A robot's long side cover has a coloured outer panel of acrylic, 3 mm thick. The liner is the sheet glued behind it, and the pair must be 6 mm thick. A coupling arm swings out through both.

Measured from the body's middle (rearward positive) and the deck's top:
- Corner pieces end at ±393 mm. Their M4 threads are at ±382 mm, 14 and 84 mm up.
- The lid's underside is 104 mm up. The outer panel is 102 mm high and has rounded corners, so the liner shows at its edge as a white line.
- The arm with its fittings sweeps from −110 to 285 mm, between 54 and 80 mm up.
- Stays at 30 and 170 mm back the sheet up to 40 mm high, and battens back it under the lid.
- Indoors, with warm and cold days. 80 a year.

Liner and panel are glued over their whole face, so they must grow together. That settles the material: acrylic like the panel, 3 mm thick, in white. Laser cutting leaves a clean edge, which matters where it shows.

The sheet is 784.6 × 104 mm and fills the height from deck to lid. The 0.7 mm gap at each end lets it grow: at 0.07 mm per metre and degree, 1.4 mm lasts for about 25 K. The screw holes are 5.5 mm for M4, so the screws don't hold it back.

The slot runs from −138 to 300 mm and from 52.5 to 82 mm up, which clears the sweep by 1.5 mm below and 2 mm above. Its corners have a 10 mm radius, because acrylic cracks from sharp ones. The strip above the slot is only 22 mm high and relies on the battens when someone pushes it.

The model, in build123d:

```python
"""Side liner, lying flat: x runs rearward from the body's middle, y up from the ground, with the deck's top at y = 170."""

from build123d import *

LEFT, RIGHT = -1, 1
SIDES = (LEFT, RIGHT)
LENGTH = 850
WIDTH = 500
HEIGHT = 280
SEAM, SEAM_GAP = 32, 0.7  # where a corner piece ends
PANEL_SCREW = 43
PANEL_HOLE = 5.5
DECK_Z, DECK_T = 160, 10
TOP_T = 6
DECK_TOP, TOP_Z = DECK_Z + DECK_T, HEIGHT - TOP_T
PANEL_T = 3
PANEL_SCREW_Z = (184, 254)
SLOT_X, SLOT_Z, SLOT_R = (-138, 300), (222.5, 252), 10
WINDOW_W, WINDOW_H, CAMERA_Z = 93, 20, 254
STOP_HOLE, FRONT_STOP_Z, REAR_STOP_Z = 22.3, 185, 228
START_Y, BRAKE_BUTTON_Y, BUTTON_D = -60, 60, 19  # used only when face is "rear"
ISOLATOR_Y = -120
HANDLE_Y = 120
CUP_D = 44
CUP_KEY = 3
SOCKET_Y, SOCKET_D, PANEL_PLAY = -175, 24, 0.3


def outline(points):
    """A flat outline through corners (x, y) or (x, y, radius)."""
    turning = sum(a[0] * b[1] - b[0] * a[1] for a, b in zip(points, points[1:] + points[:1]))
    with BuildSketch() as flat:
        Polygon(*[p[:2] for p in (points if turning > 0 else points[::-1])], align=None)
        for x, y, *radius in points:
            if radius:
                fillet(flat.vertices().sort_by_distance((x, y, 0))[0], radius[0])
    return flat.sketch


def window(xs, ys, radius):
    return outline([(xs[0], ys[0], radius), (xs[1], ys[0], radius), (xs[1], ys[1], radius), (xs[0], ys[1], radius)])


def holes(points, d):
    """Round holes in the sketch that is being drawn."""
    with Locations(*points):
        Circle(d / 2, mode=Mode.SUBTRACT)


SIDE_HALF, END_HALF = LENGTH / 2 - SEAM - SEAM_GAP, WIDTH / 2 - SEAM - SEAM_GAP
face = "side"
high = TOP_Z - DECK_TOP
radius = 2

half, screw = (SIDE_HALF, LENGTH / 2 - PANEL_SCREW) if face == "side" else (END_HALF, WIDTH / 2 - PANEL_SCREW)
with BuildPart() as sheet:
    with BuildSketch():
        add(window((-half, half), (DECK_TOP, DECK_TOP + high), radius))
        holes([(end * screw, z) for end in SIDES for z in PANEL_SCREW_Z], PANEL_HOLE)
        if face == "side":
            add(window(SLOT_X, SLOT_Z, SLOT_R), mode=Mode.SUBTRACT)
        if face == "front":
            with Locations((0, CAMERA_Z)):
                SlotOverall(WINDOW_W, WINDOW_H, mode=Mode.SUBTRACT)
            holes([(0, FRONT_STOP_Z)], STOP_HOLE)
        if face == "rear":
            holes([(0, REAR_STOP_Z)], STOP_HOLE)
            for ys, d in (((START_Y, BRAKE_BUTTON_Y), BUTTON_D), ((ISOLATOR_Y, HANDLE_Y), CUP_D), ((SOCKET_Y,), SOCKET_D)):
                holes([(y, REAR_STOP_Z) for y in ys], d + PANEL_PLAY)
            with Locations(*[(y, REAR_STOP_Z + CUP_D / 2) for y in (ISOLATOR_Y, HANDLE_Y)]):
                RectangleRounded(CUP_KEY + PANEL_PLAY, 2 * CUP_KEY, 1, mode=Mode.SUBTRACT)
    extrude(amount=PANEL_T)

result = sheet.part
```
